- One of ten blades in a boat's paddle wheel.
- The wheel has two HDPE discs, 560 mm across and 8 mm thick, 114 mm over their outer faces. Datum: the wheel's axis.
- Each disc has radial slots, 8.2 mm wide, open at the rim and 63.5 mm deep, with 3.5 mm corner radii at the inner end.
- A hub fills the middle out to a radius of 42 mm.
- The wheel dips 46 to 145 mm into the water, depending on load, and turns both ways at 100 rpm.
- At the motor's peak of 32 N·m, one tip may push on a stump with 115 N.
- Weed, grit, sun. 600 a year.

Blade depth follows the water. At 140 mm, from radius 140 to 280, the vane covers nearly the whole dip of the loaded boat and leaves the middle of the wheel open.

It is routed from 8 mm HDPE sheet, which fits the slots, shrugs off knocks and can be welded to the discs. Held at both sides over only 98 mm, it is barely stressed by 115 N.

The body is 98 mm wide and fits between the discs. The outer 60 mm widens to the full 114 mm, as a tab for each slot. It slides in from the rim and stops short of the slot's rounded end.

A router cannot cut a sharp inside corner, and a rounded one would foul the slot's rounded end. So a 3.5 mm radius relief is cut beside each tab.

CAD program (build123d, mm):

```python
"""Vane. The origin is at the middle of its tip, on one face; the wheel's axis runs along y at x = -280, z = 4."""

from build123d import *

SIDES = LEFT, RIGHT = -1, 1
WHEEL_W = 114
DISC_T = 8
VANE_TAB = 60
ROUTER_R = 3.5
VANE_DEEP = 140

with BuildPart() as vane:
    with BuildSketch():
        Rectangle(VANE_DEEP, WHEEL_W - 2 * DISC_T, align=(Align.MAX, Align.CENTER))
        Rectangle(VANE_TAB, WHEEL_W, align=(Align.MAX, Align.CENTER))
        with Locations(*[(-VANE_TAB - ROUTER_R, side * (WHEEL_W / 2 - DISC_T)) for side in SIDES]):
            Circle(ROUTER_R, mode=Mode.SUBTRACT)  # relief beside each tab
    extrude(amount=DISC_T)

result = vane.part
```
